Please design the thumb-side half of a toy's curled left hand. A second half closes on it at the plane through the wrist axis, and together they turn in the end of the forearm.

Datum is the point where the wrist axis leaves the forearm; up means into the arm. The arm closes round the wrist from front and rear. It offers a 7.3 mm bore that ends at 3.87 mm up, then free space of 7.8 mm radius on the outer side, and a flat shelf at 6.9 mm. An O-ring of 5 mm bore and 1.5 mm cord must be squeezed to 1.2 mm under that shelf, to brake the hand. Two blocks in the arm lie 2.52 mm inboard of the axis and 5 mm or more in front of and behind it. They must stop the hand after 90° each way.

Loads on the whole hand: 90 N straight out of the arm, 0.34 N m of twist. 100,000 a year.

The hand stays on by a headed peg, and each half brings half of it. The peg is 7 mm across: 90 N / 38.5 mm² = 2.3 MPa. Its head, 10 mm wide and 1.8 mm thick, rests on the end of the arm's bore. A 5 mm tip centres the O-ring, and the head's top lies 1.2 mm under the shelf.

A lug beside the head reaches 7.2 mm from the axis, 7.6 mm at its corners, and is 5 mm wide over both halves. After 90° its side meets a block. The 0.34 N m acts there at about 6.1 mm, so 56 N, or 7 MPa of shear over the lug's root.

Grey ABS, injection moulded, needs no paint. Palm walls are 1.5 mm, and fingers and thumb are cored from the seam, since solid ones would sink. The fingers' upright last joint is 4.5 mm thick, and would sink if 6 mm of its length stayed solid: so the fingers' core runs on through it into the thumb's, 1.2 mm wide and 8 mm deep, and leaves walls of 1 to 1.8 mm. All digits have draft towards the front. One screw boss and one pin socket join it to the other half. The gate is on the peg's tip, which the arm hides. The shelf is only 0.4 mm above the tip, so the gate is trimmed to leave 0.3 mm at most.

The part in FreeCAD (millimetres):

```python
"""Left fist front."""

import math

import FreeCAD as App
import Part
from FreeCAD import Vector

X, Y, Z = Vector(1, 0, 0), Vector(0, 1, 0), Vector(0, 0, 1)


def tan(degrees):
    return math.tan(math.radians(degrees))


DRAFT = 1.5  # on outer faces
RIB_DRAFT = 0.6  # on ribs, bosses and bores
LINE = 0.6  # width of panel lines
THROUGH = 60  # a feature that runs on until it meets the shell
RIM_PIN_D, RIM_PIN_L, RIM_BOSS_D = 1.8, 2, 3.8  # pins along the seams keep the halves flush
PILOT_D = 1.9
BOSS_D = 5
RING_BORE = 5
RING_GAP = 1.2
PALM = (  # about the wrist: z, low x, high x, depth to the front and to the rear, roundness
    (-20.5, 0.5, 3, 4, 4, 2.6),
    (-20.3, -2, 5.5, 8, 8, 2.8),
    (-18.5, -4, 8.3, 10.3, 10.3, 3),
    (-15, -4.3, 9.3, 11.2, 11.2, 3),
    (-11, -4.5, 9.8, 11.5, 11.5, 3),
    (-6.5, -6.5, 9.8, 11.5, 11.5, 3),
    (-3, -7.3, 9, 11, 11, 3),
    (-0.5, -6.8, 7, 9.5, 9.5, 3),
)
PEG_D, PEG_HEAD_D, PEG_NECK, PEG_HEAD_T, PEG_LUG = 7, 10, 3.9, 1.8, 5
FIST_WALL, FIST_SCREW = 1.5, (2.8, -11, -3, 7)
FIST_PINS, FIST_LINE_Z = ((6.7, -4.5),), -8.5
THUMB_ROOT, KNUCKLES = (-0.4, -5.7), ((-1.5, -17.3, 7), (-11.4, -14.6, 6.4))
FINGER_BONES = (
    ((-1, -16.2), (-11, -14, 2), (-12.2, -18, 2), (-6, -21, 8), (-1, -20)),
    ((-9.8, -14), (-9.8, -7.3, 1.6), (-13.6, -7.3, 1.6), (-13.6, -14)),
)


def faired(rows):
    """Rows at even steps along the smooth curves that the given rows steer."""
    beyond = lambda a, b: tuple(2 * p - q for p, q in zip(a, b))
    net = [beyond(rows[0], rows[1]), *rows, beyond(rows[-1], rows[-2])]
    for k in range(2 * len(rows) - 1):
        i = min(k // 2, len(rows) - 2)
        t = k / 2 - i
        weights = ((1 - t) ** 3, 3 * t**3 - 6 * t * t + 4, -3 * t**3 + 3 * t * t + 3 * t + 1, t**3)
        yield [sum(w * v for w, v in zip(weights, column)) / 6 for column in zip(*net[i : i + 4])]


def half_section(z, lo, hi, front, rear, n):
    """Poles (across, depth, z) of one row's curve from seam to seam."""
    poles, power = [], 2 / n
    for t in (0, 1 / 3, *range(1, 12), 12 - 1 / 3, 12):
        c, s = math.cos(t * math.pi / 12), math.sin(min(t, 12 - t) * math.pi / 12)
        u = math.copysign(abs(c) ** power if 1 <= t <= 11 else 1, c)
        poles.append(Vector((lo + hi) / 2 + u * (hi - lo) / 2, front * s**power, z))
    return poles


def heading(points, k):
    pairs = zip(points[max(k - 1, 0) : k + 1], points[max(k, 1) : k + 2])
    return sum(((b - a).normalize() for a, b in pairs), Vector())


def skin(rows, inset=0.0, last=None):
    """The front half of a body, lofted through its rows up to the last.
    With an inset it lies that far inside (outside, if negative) and reaches 1 past the seam."""
    net = [half_section(*row) for row in faired(rows)]
    normals = [
        [heading(row, j).cross(heading([r[j] for r in net], i)).normalize() for j in range(len(row))]
        for i, row in enumerate(net)
    ]
    for row, out in zip(net, normals):
        for j in range(1, len(row) - 1):  # the inset, and the draft, which grows with the depth
            row[j] = row[j] - out[j] * inset - Vector(out[j].x, 0, out[j].z) * (tan(DRAFT) * row[j].y)
        for j, k in ((0, 1), (-1, -2)):
            foot = -1.0 if inset else 0.0
            flare = Vector(out[k].x, 0, out[k].z).normalize()
            row[j] = Vector(row[k].x, foot, row[k].z) + flare * (tan(DRAFT) * (row[k].y - foot))
    net = net[: None if last is None else 2 * last + 1]
    for ends, way in ((net, 1), (net[::-1], -1)):  # flat ends, with draft
        a, b, crown = ends[0][0], ends[0][-1], ends[0][7]
        chord = lambda p: a.z + (b.z - a.z) * (p.x - a.x) / (b.x - a.x)
        tilt = way * max(way * (crown.z - chord(crown)) / (crown.y - a.y), tan(DRAFT))
        lifts = [chord(p) + tilt * (p.y - a.y) - p.z for p in ends[0]]
        for row, share in zip(ends, (1, 0.7, 0.35, 0.1)):
            for p, lift in zip(row, lifts):
                p.z += lift * share
    wires = []
    for row in net:
        curve = Part.BSplineCurve()
        poles = [Vector(p.x, -p.y, p.z) for p in row]
        curve.buildFromPolesMultsKnots(poles, [4] + [1] * 11 + [4], [float(k) for k in range(13)], False, 3)
        wires.append(Part.Wire([curve.toShape()]))
    outer = Part.makeLoft(wires, False, False, False, 8).Faces[0]
    edges = sorted(outer.Edges, key=lambda e: -e.CenterOfMass.y)  # the two on the seam come first
    chords = [Part.makeLine(e.Vertexes[0].Point, e.Vertexes[-1].Point) for e in edges[2:]]
    faces = [outer, Part.Face(Part.Wire([edges[0], chords[0], edges[1], chords[1]]))]
    faces += [Part.Face(Part.Wire([e, c])) for e, c in zip(edges[2:], chords)]
    shell = Part.makeCompound(faces)
    shell.sewShape()
    return Part.makeSolid(shell.Shells[0])


def rod(at, way, d, length, draft=0.0):
    """A round from a point along a way; a positive draft widens it."""
    if draft:
        shape = Part.makeCone(d / 2, d / 2 + length * tan(draft), length)
    else:
        shape = Part.makeCylinder(d / 2, length)
    shape.Placement = App.Placement(at, App.Rotation(X, way.cross(X), way, "ZXY"))
    return shape


def outline(corners, y, grow=0.0):
    """A closed wire at that y through corners (x, z) or (x, z, radius), moved outward by grow."""
    points = [Vector(c[0], c[1], 0) for c in corners]
    turn = math.copysign(1, sum(a.cross(b).z for a, b in zip(points, points[1:] + points[:1])))
    ways = [(b - a).normalize() for a, b in zip(points, points[1:] + points[:1])]
    moved = [
        p + (a + b).cross(Z) * (turn * grow / (1 + a.dot(b)))
        for p, a, b in zip(points, ways[-1:] + ways, ways)
    ]
    runs = []
    for p, a, b, corner in zip(moved, ways[-1:] + ways, ways, corners):
        r = corner[2] if len(corner) > 2 else 0
        run = [p]
        if r:
            back = r * math.tan(a.getAngle(b) / 2)
            run = [p - a * back, p + (b - a).normalize() * (math.hypot(r, back) - r), p + b * back]
        runs.append([Vector(q.x, y, q.y) for q in run])
    edges = []
    for run, after in zip(runs, runs[1:] + runs[:1]):
        if len(run) > 1:
            edges.append(Part.Arc(*run).toShape())
        edges.append(Part.makeLine(run[-1], after[0]))
    return Part.Wire(edges)


def span(u0, u1, v0, v1):
    return ((u0, v0), (u1, v0), (u1, v1), (u0, v1))


def centred(u, v, width, height):
    return span(u - width / 2, u + width / 2, v - height / 2, v + height / 2)


def along_y(corners, y, depth, draft):
    """An outline (x, z) at that y, run forward (to -y) by depth; a positive draft widens it."""
    return Part.makeLoft([outline(corners, y), outline(corners, y - depth, depth * tan(draft))], True, True)


def wedge(z, thickness, reach):
    """A slab across the seam y = 0, reach wide each way: both of its faces have draft along y."""
    thin = reach * tan(RIB_DRAFT)
    corners = (
        (0, 0),
        (thin, -reach),
        (thickness - thin, -reach),
        (thickness, 0),
        (thickness - thin, reach),
        (thin, reach),
        (0, 0),
    )
    profile = Part.makePolygon([Vector(-reach, v, z + u) for u, v in corners])
    return Part.Face(profile).extrude(X * (2 * reach))


def disc(z, d, thickness):
    return rod(Z * (z - 1), Z, d, thickness + 2).common(wedge(z, thickness, d / 2 + 1))


def screw_posts(screws, pins):
    """Bosses and sockets for screws (x, z, y of the joint, pilot depth) driven from behind: the posts and the holes."""
    posts, holes = [], []
    for x, z, y, depth in screws:
        at = Vector(x, y, z)
        posts.append(rod(at, -Y, BOSS_D, THROUGH, RIB_DRAFT))
        holes += [rod(at, -Y, PILOT_D, depth, -RIB_DRAFT), rod(at, -Y, PILOT_D + 0.6, 0.3, -45)]
    for x, z in pins:
        at, d = Vector(x, 0, z), RIM_PIN_D + 0.08
        posts.append(rod(at + Y * 1.5, -Y, RIM_BOSS_D, 24, RIB_DRAFT))
        holes += [rod(at, -Y, d, RIM_PIN_L + 0.4, -RIB_DRAFT), rod(at, -Y, d + 0.6, 0.4, -45)]
    return posts, holes


PEG_TOP = PEG_NECK + PEG_HEAD_T


def digit(corners, depth, edge, grow=0.0):
    """A finger or thumb: a drafted bar along y with a rounded end."""
    inset = depth * tan(1)
    tip = [(c[0], c[1], c[2] - inset) if len(c) > 2 else c for c in corners]
    bar = Part.makeLoft([outline(corners, 0, grow), outline(tip, -depth, grow - inset)], True, True)
    return bar.makeFillet(edge, [e for e in bar.Edges if e.BoundBox.YMax < -depth + 0.01])


def fist_half():
    """About the wrist, with the thumb at the front."""
    posts, holes = screw_posts((FIST_SCREW,), FIST_PINS)
    root = Vector(THUMB_ROOT[0], 0, THUMB_ROOT[1])

    room = skin(PALM, FIST_WALL, last=6)
    finger_room = (
        (-1, -16.2),
        (-4, -17),
        (-9.5, -15.8),
        (-10.5, -13.3, 0.6),
        (-12.6, -13.6, 0.8),
        (-11, -17.4, 1),
        (-6, -19.2, 3),
        (-1, -18.3),
    )
    room = room.fuse(along_y(finger_room, 0.5, 8.5, -RIB_DRAFT))
    thumb_room = ((-7, -4.9, 0.6), (-13.2, -5.5, 0.6), (-13.2, -7, 0.6), (-7, -7, 0.6))
    room = room.fuse(along_y(thumb_room, 0.5, 9, -RIB_DRAFT))
    # joins the two through the fingers' last joint, which would sink if solid
    room = room.fuse(along_y(centred(-11.55, -10.4, 1.2, 7.8), 0.5, 8.5, -RIB_DRAFT))
    room = room.cut(posts)

    half = skin(PALM)
    armour = along_y(((1, -1.2), (14, -1.2), (14, -14.6), (5.5, -14, 1), (4, -8)), 0, 14, -DRAFT)
    armour = armour.cut(rod(root, -Y, 11.5, 15, DRAFT).rotated(root, Y, 180))
    armour = armour.cut(along_y(centred(8, FIST_LINE_Z, 14, LINE), 0, 14, DRAFT))
    half = half.fuse(skin(PALM, -0.7).common(armour))
    for bone, depth in zip(FINGER_BONES, (10, 9.5)):  # the middle fingers stand a little proud of the outer ones
        half = half.fuse([digit(bone, depth, 1.2, -0.1), digit(bone, depth / 2, 0.8, 0.35)])
    half = half.fuse(digit(((-3, -2.6), (-16, -4.2, 1.9), (-16, -8.2, 1.9), (-3, -8.8)), 11.3, 1.6))
    for x, z, d in KNUCKLES:
        half = half.fuse([
            rod(Vector(x, 0, z), -Y, d, 10.3, -1),
            rod(Vector(x, -10.3, z), -Y, d - 0.4, 0.8, -50),
        ])
    half = half.fuse([rod(root - Y * 6, -Y, 9.8, 5.8, -DRAFT), rod(root - Y * 11.8, -Y, 7.4, 0.8, -50)])
    stem = rod(Z * -1.5, Z, PEG_D, PEG_NECK + 2)
    stem = stem.fuse(disc(PEG_NECK, PEG_HEAD_D, PEG_HEAD_T))
    stem = stem.fuse(disc(PEG_TOP - 0.5, RING_BORE, RING_GAP + 0.1))
    half = half.fuse(stem.common(Part.makeBox(20, 10, 20, Vector(-10, -10, -10))))
    lug = span(0, PEG_HEAD_D / 2 + 2.2, PEG_NECK + 0.05, PEG_TOP - 0.1)
    half = half.fuse(along_y(lug, 0, PEG_LUG / 2, -RIB_DRAFT)).removeSplitter()
    return half.cut(room).cut(holes).removeSplitter()


result = fist_half()
Part.show(result)
```
